The frame is the robot's turret: it turns on the base and carries the shoulder. We need 1,500 a year. Datum: the upright axis at floor level, x forward, y left.

- Reducer 1, below: face z = 210, pilot 300 mm, sixteen M12 on 324 mm.
- Motor 1, on top: axis x = -165, face z = 310, pilot 130, four M10 on 165.
- Their gears run in oil. The wheel is 262 mm across, from z = 256 to 276. The pinion on motor 1 is 78 mm across, and its end screw reaches down to z = 244.
- A 70 × 85 × 8 shaft seal round the central cable sleeve, entered from below at z = 280.
- Reducer 2: level axis at x = 175, z = 495; face y = -88, pilot 280, sixteen M12 on 304.
- Motor 2, same axis: face y = 30, pilot and screws as motor 1.
- Lower arm, on reducer 2: it swings from 90° back to 150° forward of upright. Its two dampers, 48 mm across, sit 210 mm along the arm and 61 mm to each side of its middle, from y = -135 to -109. They must meet stops on the frame about 3° beyond each end.
- Damper of axis 1: M16 from below at x = 234, y = 0, face z = 210.
- Cable holders: two M8 from above at x = -188 and -142, y = -112, face z = 310; two M8 from the left at x = ±11, z = 390, face y = 10; two M4 from above at x = 17 and 39, y = 78, face z = 295.

Peak moments are 4,900 N m about the upright axis and 7,800 N m about the shoulder. The whole robot, up to 480 kg, is lifted by this part. Grinding dust is everywhere.

Two reducer seats at right angles, two motor seats and two oil rooms have to hold their places under 7,800 N m. One ductile iron casting does this without joints that could leak or slip. It is sand cast on its side with two cores and milled from four sides.

The drum is 380 mm across, which leaves 28 mm outside the centres of the lower M12 screws. The shoulder ring is 344 mm across at its face and leaves 20 mm. A pedestal with a buttress joins the two. The lower room clears the wheel by 4 mm or more and holds its oil, with a filler on the deck. The shoulder's room has a filler high up and a drain at its lowest point.

For lifting, a rib 38 mm thick rises behind the shoulder, with a 36 mm eye close to the upright axis. At 480 kg a hook 20 mm thick presses on it with 4,700 / (20 × 38) = 6.2 MPa, which is little for ductile iron.

The model, in FreeCAD:

```python
"""Frame. The turret: gear room of axis 1 below, stepped shoulder ring above, lifting eye behind."""

import math

import FreeCAD as App
import Part
from FreeCAD import Vector

WAYS = {"+X": Vector(1, 0, 0), "+Y": Vector(0, 1, 0), "-Y": Vector(0, -1, 0), "+Z": Vector(0, 0, 1), "-Z": Vector(0, 0, -1)}


def plane(origin, x_dir, z_dir):
    return App.Placement(Vector(*origin), App.Rotation(x_dir, z_dir.cross(x_dir), z_dir, "ZXY"))


def facing(way, x=0, y=0, z=0):
    """The plane through a point that looks that way."""
    return plane((x, y, z), WAYS["+X"], WAYS[way])


def polar(radius, angle):
    return radius * math.cos(math.radians(angle)), radius * math.sin(math.radians(angle))


def circle_of(count, d):
    """Places on a bolt circle; they straddle the x axis."""
    return tuple(polar(d / 2, 180 / count + 360 * k / count) for k in range(count))


# Bolts are (m, length, grip, places); grip: what lies between head and thread
# Seats are (plane, d, depth): a machined bore with a lead-in
# Lands are (plane, width, height, corner radius): a machined face
def round_land(on, d):
    return on, d, d, d / 2


SHOULDER_X = 175
SHOULDER_Z = 495
PITCH = {4: 0.7, 8: 1.25, 10: 1.5, 12: 1.75, 16: 2}
COUNTERBORE = {12: 22}
DRAFT = 1.5
LEAD_IN = 0.6
CUT_AWAY = 16
MIDDLE = ((0, 0),)
MARK, MARK_DEPTH = (12, 4, 1.5), 2  # a notch on each side of each joint; a 4 mm blade lies in both at the axis's zero
MOTOR_PILOT = 130
MOTOR_BOLTS = (10, 30, 15, circle_of(4, 165))
REDUCER_PILOTS = {1: 300, 2: 280}
REDUCER_CASE_BOLTS = {1: (12, 50, 30, circle_of(16, 324)), 2: (12, 50, 30, circle_of(16, 304))}
GEAR_CENTRE_1 = 2.5 * (103 + 29) / 2
OIL_PLUG = (12, 10, 0, MIDDLE)
OIL_WAY = 8
SMALL_CLAMP_BOLTS = (4, 20, 14, ((0, 11), (0, -11)))
FIXTURE_HOLE = 9
FRAME_DRUM = [(0, 200), (190, 200), (190, 262), (187, 274), (179, 283), (166, 288), (60, 301), (0, 301)]
FRAME_ROOM = [(0, 200), (146, 200), (146, 222), (153, 226), (153, 244), (139, 256), (139, 274), (133, 280), (39, 280), (39, 296), (46, 304), (0, 304)]
SHOULDER = facing("+Y", SHOULDER_X, 0, SHOULDER_Z)
SHOULDER_RING = [(0, -92), (172, -92), (175, 0), (172, 4), (142, 7), (138, 17), (134, 19), (102, 21), (99, 33), (0, 33)]
SHOULDER_ROOM = [(0, -92), (136, -92), (136, -76), (143, -72), (143, -50), (158, -40), (158, -16), (150, -8), (104, -6), (96, -2), (61, -2), (61, 33), (0, 33)]
PEDESTAL = [(52, 240, 8), (176, 240, 8), (304, 390, 8), (52, 390, 8)]
BUTTRESS, BUTTRESS_Y = [(60, 262, 8), (140, 262, 8), (152, 290, 8), (60, 290, 8)], 84
EYE_RIB, EYE = [(-38, 634, 28), (-38, 400, 10), (110, 400, 10), (110, 654, 10)], (facing("+Y", -2, 8, 604), 36, 40)
REAR_STOP = [(-44, 393, 5), (-32, 364, 5), (34, 376, 5), (12, 417, 5)]
STOP_WEB = [(-40, 420, 5), (-34, 380, 5), (60, 362, 5), (60, 450, 5)]
FRONT_STOP = [(120, 252, 6), (193, 252, 6), (193, 299, 6), (120, 299, 6)]
BRACKET_EAR = [(-204, 284, 8), (-126, 284, 8), (-126, 317, 5), (-204, 317, 5)]
STOP_LUG, STOP_PIN = [(176, 200, 4), (264, 200, 4), (264, 244, 10), (176, 270, 4)], facing("-Z", 234, 0, 210)  # carries the damper of axis 1
FRAME_SOLE = (facing("-Z", z=210), 546, 396, 120)
FRAME_FIXTURE_HOLES = tuple(polar(164, a) for a in (-90, -45, 45, 90))  # hold the casting on the mill, outside the gear room
FRAME_SEAT = (facing("-Z", z=210), REDUCER_PILOTS[1], 16)
SEAL_SEAT_1 = (facing("-Z", z=280), 85, 10)  # for a 70 x 85 x 8 shaft seal
MOTOR_SEAT_1 = (facing("+Z", -GEAR_CENTRE_1, 0, 310), MOTOR_PILOT, 8)
MOTOR_LAND_1 = (facing("+Z", -GEAR_CENTRE_1, -16, 310), 206, 244, 60)
DECK_CLAMP = (plane((28, 78, 295), WAYS["+Y"], WAYS["+Z"]), 26, 42, 10)  # for the cables of motor 2
SHOULDER_SEAT = (facing("-Y", SHOULDER_X, -88, SHOULDER_Z), REDUCER_PILOTS[2], 16)
SHOULDER_LAND = round_land(SHOULDER_SEAT[0], 350)
MOTOR_SEAT_2 = (facing("+Y", SHOULDER_X, 30, SHOULDER_Z), MOTOR_PILOT, 33)
MOTOR_LAND_2 = round_land(MOTOR_SEAT_2[0], 206)
FRAME_DRAIN, FRAME_DRAIN_LENGTH = facing("+Y", SHOULDER_X, 31, SHOULDER_Z - 153), 52  # at the lowest point of the gear room of axis 2
FRAME_PLUGS = [(facing("+Z", -62, 92, 293), 14), (facing("+Y", SHOULDER_X, 18, SHOULDER_Z + 118), 27)]  # with the wall under each
MARK_R = 171  # from the axis
FRAME_MARKS = [(plane((0, 188, 214), WAYS["+Z"], WAYS["+Y"]), *MARK),
               (plane(SHOULDER_SEAT[0].multVec(Vector(0, MARK_R, -MARK_DEPTH)), WAYS["+Z"], WAYS["-Y"]), *MARK)]
CARRIER_LAND, CARRIER_SHEET = (facing("+Y", 0, 10, 390), 90, 60, 10), 6
CARRIER_BOLTS = (8, 20, CARRIER_SHEET, ((-11, 0), (11, 0)))
BRACKET_FACE = facing("+Z", z=310)
BRACKET_SHEET = 6
BRACKET_BOLTS = (8, 20, BRACKET_SHEET, ((-188, -112), (-142, -112)))
DAMPER_STUDS = (16, 22, 0, MIDDLE)


def turned(profile, on=App.Placement(), seam=0):
    """Revolves corners (radius, height) about the normal of a plane, from the angle of the seam."""
    corners = [Vector(*polar(radius, seam), height) for radius, height in profile]
    half = Part.Face(Part.makePolygon(corners + corners[:1]))
    return half.revolve(Vector(0, 0, 0), Vector(0, 0, 1), 360).transformed(on.toMatrix())


def rounded_outline(corners, y, inset=0):
    """A convex polygon of corners (x, z, radius), counterclockwise in x and z, drawn in by the inset."""
    points = [Vector(x, y, z) for x, z, radius in corners]
    arcs = []
    for k, point in enumerate(points):
        radius = corners[k][2]
        before = (point - points[k - 1]).normalize()
        after = (points[(k + 1) % len(points)] - point).normalize()
        out_1 = Vector(before.z, 0, -before.x)
        out_2 = Vector(after.z, 0, -after.x)
        middle = (out_1 + out_2).normalize()
        centre = point - middle * (radius / middle.dot(out_1))
        arcs.append([centre + way * (radius - inset) for way in (out_1, middle, out_2)])
    edges = []
    for k, arc in enumerate(arcs):
        edges.append(Part.Arc(*arc).toShape())
        edges.append(Part.LineSegment(arc[2], arcs[(k + 1) % len(arcs)][0]).toShape())
    return Part.Wire(edges)


def drafted(corners, *heights, edge=0):
    """A cast pad that tapers from its outline at the parting (y = 0) to each height along -y, with rounded edges there."""
    pads = []
    for height in heights:
        inset = abs(height) * math.tan(math.radians(DRAFT))
        pad = Part.makeLoft([rounded_outline(corners, 0), rounded_outline(corners, -height, inset)], True, True)
        if edge and abs(height) > edge:
            pad = pad.makeFillet(edge, [e for e in pad.Edges if abs(e.CenterOfMass.y + height) < 1e-4])
        pads.append(pad)
    return pads


def face_off(on, width, height, radius):
    if radius == width / 2:
        tool = Part.makeCylinder(radius, CUT_AWAY)
    else:
        tool = Part.makeBox(width, height, CUT_AWAY, Vector(-width / 2, -height / 2, 0))
        tool = tool.makeFillet(radius, [e for e in tool.Edges if abs(e.CenterOfMass.z - CUT_AWAY / 2) < 1e-4])
    return tool.transformed(on.toMatrix())


def bore(on, d, depth):
    r = d / 2
    return turned([(0, 1), (r + LEAD_IN, 1), (r + LEAD_IN, 0), (r, -LEAD_IN), (r, -depth), (0, -depth)], on)


def sink(hollow, on, places):
    """The same hollow at each place."""
    return Part.makeCompound([hollow.transformed((on * App.Placement(Vector(x, y, 0), App.Rotation())).toMatrix()) for x, y in places])


def holes(on, places, d, depth, above=0):
    return sink(Part.makeCylinder(d / 2, depth + above, Vector(0, 0, -depth)), on, places)


def thread_depths(m, length, grip):
    """How deep a blind hole is tapped and drilled."""
    thread = math.ceil(length - grip + 1.5 * PITCH[m])
    return thread, thread + math.ceil(2 * PITCH[m])


def tap(on, bolts):
    m, length, grip, places = bolts
    thread, drilled = thread_depths(m, length, grip)
    r, core = m / 2, round(m - PITCH[m], 1) / 2
    hollow = turned([(0, 0), (r, 0), (r, -thread), (core, -thread), (core, -drilled), (0, -drilled - core * math.tan(math.radians(20)))])
    return sink(hollow, on, places)


def plug_seat(face, above):
    return holes(face, MIDDLE, COUNTERBORE[OIL_PLUG[0]], 0, above)


def frame_body():
    shoulder = turned(SHOULDER_RING, SHOULDER, seam=90)
    shoulder = shoulder.makeFillet(4, [e for e in shoulder.Edges if type(e.Curve) is Part.Circle and 2 <= e.CenterOfMass.y <= 25])
    body = turned(FRAME_DRUM)
    for part in (
        shoulder,
        Part.makeCylinder(100, 117, Vector(-GEAR_CENTRE_1, 0, 200)),
        *drafted(PEDESTAL, 82, edge=4),
        Part.makeLoft([rounded_outline(PEDESTAL, 0), rounded_outline(BUTTRESS, BUTTRESS_Y)], True, False),
        *drafted(EYE_RIB, 30, -8, edge=4),
        *drafted(STOP_WEB, 85, -5),
        *drafted(REAR_STOP, 128, -12),
        *drafted(FRONT_STOP, 128, -20),
        *drafted(BRACKET_EAR, 128),
        *drafted(STOP_LUG, 28, -28),
    ):
        body = body.fuse(part)
    return body.removeSplitter()


def frame_room():
    return [
        turned(FRAME_ROOM, seam=180),
        turned([(0, -70), (18, -70), (18, -66), (55, -66), (61, -60), (61, 10), (0, 10)], MOTOR_SEAT_1[0]),
        turned(SHOULDER_ROOM, SHOULDER),
    ]


cuts = frame_room()
for land in (FRAME_SOLE, MOTOR_LAND_1, SHOULDER_LAND, MOTOR_LAND_2, DECK_CLAMP, CARRIER_LAND, *FRAME_MARKS):
    cuts.append(face_off(*land))
for seat in (FRAME_SEAT, SEAL_SEAT_1, MOTOR_SEAT_1, SHOULDER_SEAT, MOTOR_SEAT_2, EYE):
    cuts.append(bore(*seat))
cuts += [
    tap(FRAME_SEAT[0], REDUCER_CASE_BOLTS[1]),
    holes(FRAME_SEAT[0], FRAME_FIXTURE_HOLES, FIXTURE_HOLE, 82),
    tap(SHOULDER_SEAT[0], REDUCER_CASE_BOLTS[2]),
    tap(MOTOR_SEAT_1[0], MOTOR_BOLTS),
    tap(MOTOR_SEAT_2[0], MOTOR_BOLTS),
    tap(BRACKET_FACE, BRACKET_BOLTS),
    tap(DECK_CLAMP[0], SMALL_CLAMP_BOLTS),
    tap(CARRIER_LAND[0], CARRIER_BOLTS),
    tap(STOP_PIN, DAMPER_STUDS),
]
for face, wall in FRAME_PLUGS:
    cuts.append(plug_seat(face, 10))
    cuts.append(holes(face, MIDDLE, OIL_PLUG[0], wall))
cuts += [
    plug_seat(FRAME_DRAIN, 22),
    holes(FRAME_DRAIN, MIDDLE, OIL_WAY, FRAME_DRAIN_LENGTH),
    tap(FRAME_DRAIN, OIL_PLUG),
]

frame = frame_body()
for tool in cuts:
    frame = frame.cut(tool)

result = frame.removeSplitter()
Part.show(result)
```
